Lower deck of a four-rotor cargo aircraft; a 2 mm upper deck lies 20 mm above. Datum: frame centre, x forward, y left, mm.
- Arm roots at (71, ±54), heading ±61°, and (−44, ±34.5), heading ±130°. Each has M3 screws in pairs 11 apart, at the root point and 29 inboard.
- Landing: 340 N up on each arm, 190 outboard of the root point.
- Rear arms have a 4.2 screw head underneath, 14 outboard.
- M3 screws: nose bracket (63, ±9); boards on 30.5 squares centred at x = 4 and −74; power socket (45.5, ±17), with its 13 × 26 body between.
- A tray is screwed on from below, M3, at (−12, ±27) and (22, ±27), after the frame is closed.
- Antenna thread, 6, at (−100, 18); cable grommet, 9 groove for a 2 mm sheet, at (−52, −2).
- A radio receiver, 22 × 13, is taped on underneath, centred at (−76, −2).
- Dry outdoor use; 300 a year.

The arms decide this plate. A landing puts 340 N × 204.5 mm on the middle of each root's four screws. The decks' mid-planes are 22 mm apart, so each deck takes 3.2 kN in its own plane, or 790 N a screw. On 2 mm of sheet and a 3 mm screw that is about 130 MPa of bearing, comfortable for 7075-T6.

It is laser-cut, drilled, tumbled and anodised, with no tooling. The outline runs out in ears under the front roots, narrows to a tail 65 wide under the rear board, and has a wing on each side out to y = ±65.

M3 holes are 3.4, so that eighteen frame screws find their threads together. The tray's holes are 4.2, for press nuts that cannot drop once the frame is closed; they are of the hardened kind, since plain ones don't bite into 7075-T6. Holes of 5.5 clear the rear arms' screw heads. The socket's window has 0.2 play all round. A 17 × 5 window lies at each root, and ten spare M3 holes take accessories, save the one at (−75, −9), which the receiver overlaps by 1.2.

CAD program (CadQuery, mm):

```python
"""Bottom plate."""

import math
import cadquery as cq

M3_CUT = 3.4
PLATE_T = 2
FRONT_ARM, REAR_ARM = (71, 54, 61), (-44, 34.5, 130)
ROOT_PITCH = 29
ROOT_SPREAD = 11
ROOT_SEAT = 5
LOCK_X = 9  # with ROOT_SEAT, from the root point out to the screw head under a rear arm
LOCK_HEAD_HOLE = 5.5  # in the bottom plate, under the rear roots
PLATE_GROMMET = (6, 9, 12, PLATE_T, 1.5)
BODY_HALF = 50.5
TAIL_HALF = 32.5
EAR = [(80.5, 54.5, 3), (66.5, 62, 3), (45, BODY_HALF, 10)]
TAIL = [(-62.5, BODY_HALF, 5), (-62.5, TAIL_HALF, 9), (-116, TAIL_HALF, 4)]
WING = [(18, BODY_HALF, 2), (18, 65, 3), (-30, 65, 3), (-30, BODY_HALF, 2)]
BOTTOM_OUTLINE = [(69.5, 24.5, 10), *EAR, *WING, *TAIL]
STRAP_SLOT_Y = 42.5
WINDOW_L, WINDOW_W, WINDOW_SIDE = 17, 5, -5
SPARE_HOLES = [(43, STRAP_SLOT_Y), *((x, y) for x in (-75, -109) for y in (9, 25.5))]
ARMS = {"front left": (*FRONT_ARM, 3, -1), "front right": (FRONT_ARM[0], -FRONT_ARM[1], -FRONT_ARM[2], 4, 1),
        "rear left": (*REAR_ARM, 72, 1), "rear right": (REAR_ARM[0], -REAR_ARM[1], -REAR_ARM[2], 52, -1)}
HANGER_X = (-12, 22)
HANGER_Y = 27
CLINCH_HOLE = 4.2
STACK_X, STACK_PITCH = 4, 30.5  # standard flight stack pattern
VTX_X = -74
QS8_X = 45.5
QS8_L = 26
QS8_W = 13
QS8_SCREWS = 34
ANTENNA_AT = (-100, 18)
ANTENNA_HOLE = 6.4
RECEIVER_HOLE_AT = (-52, -2)
LUG_X = 63
LUG_Y = 9


def both_sides(points):
    return [(x, side * y) for x, y in points for side in (1, -1)]


def square(x, pitch):
    return both_sides([(x + pitch / 2, pitch / 2), (x - pitch / 2, pitch / 2)])


def rounded(corners, thickness):
    """A plate through corners (x, y, radius)."""
    body = cq.Workplane("XY").polyline([c[:2] for c in corners]).close().extrude(thickness)
    for x, y, radius in corners:
        if radius:
            body = body.edges(cq.selectors.NearestToPointSelector((x, y, thickness / 2))).fillet(radius)
    return body


def symmetric(half, thickness):
    return rounded(half + [(x, -y, r) for x, y, r in half[::-1]], thickness)


def arm_place(name, x, y):
    """The plate position of a point (x, y) given in an arm's own frame."""
    arm_x, arm_y, heading = ARMS[name][:3]
    a = math.radians(heading)
    return (arm_x + x * math.cos(a) - y * math.sin(a), arm_y + x * math.sin(a) + y * math.cos(a))


ROOT_HOLES = both_sides([(0, ROOT_SPREAD / 2), (-ROOT_PITCH, ROOT_SPREAD / 2)])
LUG_HOLES = both_sides([(LUG_X, LUG_Y)])
FRAME_HOLES = [arm_place(name, *p) for name in ARMS for p in ROOT_HOLES] + LUG_HOLES
STACK_HOLES, VTX_HOLES = square(STACK_X, STACK_PITCH), square(VTX_X, STACK_PITCH)
TRAY_HOLES = both_sides([(x, HANGER_Y) for x in HANGER_X])
QS8_HOLES = both_sides([(QS8_X, QS8_SCREWS / 2)])
LOCK_HEAD_HOLES = [arm_place(name, ROOT_SEAT + LOCK_X, 0) for name in ARMS if "rear" in name]
TOP_HOLES = FRAME_HOLES + both_sides(SPARE_HOLES)
BOTTOM_HOLES = TOP_HOLES + STACK_HOLES + VTX_HOLES + QS8_HOLES


def arm_window(name):
    _, y, heading = ARMS[name][:3]
    return (
        cq.Workplane("XY")
        .moveTo(*arm_place(name, -ROOT_PITCH / 2, math.copysign(1, y) * WINDOW_SIDE))
        .slot2D(WINDOW_L, WINDOW_W, heading)
        .extrude(PLATE_T)
    )


def plug_window():
    return (
        cq.Workplane("XY")
        .moveTo(QS8_X, 0)
        .rect(QS8_W + 0.4, QS8_L + 0.4)
        .extrude(PLATE_T)
        .edges("|Z")
        .fillet(1.7)
    )


plate = symmetric(BOTTOM_OUTLINE, PLATE_T)
for name in ARMS:
    plate = plate.cut(arm_window(name))
plate = plate.cut(plug_window())

result = (
    plate.faces(">Z").workplane(origin=(0, 0, PLATE_T))
    .pushPoints(BOTTOM_HOLES).hole(M3_CUT)
    .pushPoints(TRAY_HOLES).hole(CLINCH_HOLE)
    .pushPoints(LOCK_HEAD_HOLES).hole(LOCK_HEAD_HOLE)
    .pushPoints([ANTENNA_AT]).hole(ANTENNA_HOLE)
    .pushPoints([RECEIVER_HOLE_AT]).hole(PLATE_GROMMET[1])
)
```
